In a small pallet stopper the piston rod takes the pallet's blow directly. Measured from its shoulder on the piston, the raised rod is guided by a 12 mm lined bush from 23.5 to 43.5 mm and struck sideways at 49 mm with 1,320 N. It travels 10 mm and, when lowered, must not stand above the cover, whose top is then at 54 mm. It may turn freely. Under the shoulder it centres a piston, which runs in a 20 mm bore, and a spacer. The piston has a 7 mm hole 6 deep, its top 2 mm opened to 9.4 mm for an O-ring that seals on the stem; the spacer has a 7 mm hole 2 deep. An M4 x 10 screw clamps both from below, with 7 mm of its length left for the rod. A nitrile lip seal runs on the rod at up to 10 bar, in dusty air. We need 1,500 a year.

The blow acts 15.5 mm above mid-bush: 20.5 N m on a modulus of 166 mm³, or 123 MPa. Strength is ample, so the surface decides. I turn C45, induction harden it, grind it to 11.92 and chrome it, so that the pallet's edge does not dent it and the seal runs on a smooth face.

As the rod may turn, it needs no flat. Blows then land all round it and spread the wear. It is 54 mm long above the shoulder, so it lies flush with the cover when lowered. The tip has a 0.7 mm chamfer.

The stem is 6.96 across and 7.5 long. It enters the spacer by 1.5 mm and stops 0.5 short of its web, so the screw clamps the stack and not the stem. Air can creep under the shoulder as far as the O-ring on the stem, so at 10 bar it pulls the piston off the shoulder with 276 N, which M4 holds.

The part in CadQuery (millimetres):

```python
"""Rod 20."""

from math import radians, tan
import cadquery as cq

fit = 0.04
chrome = 0.02  # a side; a rod's running length is drawn as ground, before its plating
edge = 0.3  # broken edge
point_angle = 140
pad_t = 2.5
pad_sink = 1
pad_proud = pad_t - pad_sink
stem_pilot, stem_gap = 2, 0.5  # the rod's stem centres the spacer and stops short of its web
rod_blend = 0.5  # roots of a rod's stem and flat
coarse = {3: 0.5, 4: 0.7, 5: 0.8, 6: 1, 8: 1.25, 10: 1.5}

# Sizes of the rod's cylinder. Names that end in _z are heights above the stopper's foot;
# the rod itself is drawn with its shoulder at z = 0.
raised = 0
rod = 12
tip_z = 74  # rod down
radial, along = 0.7, 0.7  # tip chamfer
floor_z = 3.5  # floor of the lower chamber
stem = 7 - fit
bolt = (4, 10)  # thread, length
bolt_seat = (8, 4.5)  # diameter, depth
piston_h = 7
spacer_h = 9

spacer_z = floor_z + pad_proud + raised
piston_z = spacer_z + spacer_h
shoulder_z = piston_z + piston_h - pad_sink
ground_d = rod - fit - 2 * chrome
rod_length = tip_z + raised - shoulder_z
stem_length = piston_h - pad_sink + stem_pilot - stem_gap


def half_section(points):
    """The sketch of a turned piece, from (diameter, height) corners."""
    return cq.Workplane("XZ").polyline([(d / 2, z) for d, z in points]).close()


rod_outline = [
    (stem - 2 * edge, -stem_length),
    (stem, edge - stem_length),
    (stem, 0),
    (ground_d - 2 * edge, 0),
    (ground_d, edge),
    (ground_d, rod_length - along),
    (ground_d - 2 * radial, rod_length),
]

# tapped hole for the piston screw; depth is that of the full diameter
web = spacer_h - bolt_seat[1] - stem_pilot + stem_gap
m = bolt[0]
pitch = coarse[m]
thread_length = bolt[1] - web + 2 * pitch
hole_d = round(m - pitch, 1)
depth = thread_length + 3 * pitch
tip = hole_d / 2 / tan(radians(point_angle / 2))

rod_hole = (
    half_section([
        (0, 0),
        (m, 0),
        (m, thread_length),
        (hole_d, thread_length),
        (hole_d, depth),
        (0, depth + tip),
    ])
    .revolve(360, (0, 0), (0, 1))
    .translate((0, 0, -stem_length))
)

stem_root = cq.selectors.BoxSelector(
    (-stem / 2 - 0.1, -stem / 2 - 0.1, -0.1),
    (stem / 2 + 0.1, stem / 2 + 0.1, 0.1),
    boundingbox=True,
)

result = (
    half_section([(0, -stem_length), *rod_outline, (0, rod_length)])
    .revolve(360, (0, 0), (0, 1))
    .edges(stem_root)
    .fillet(rod_blend)
    .cut(rod_hole)
)
```
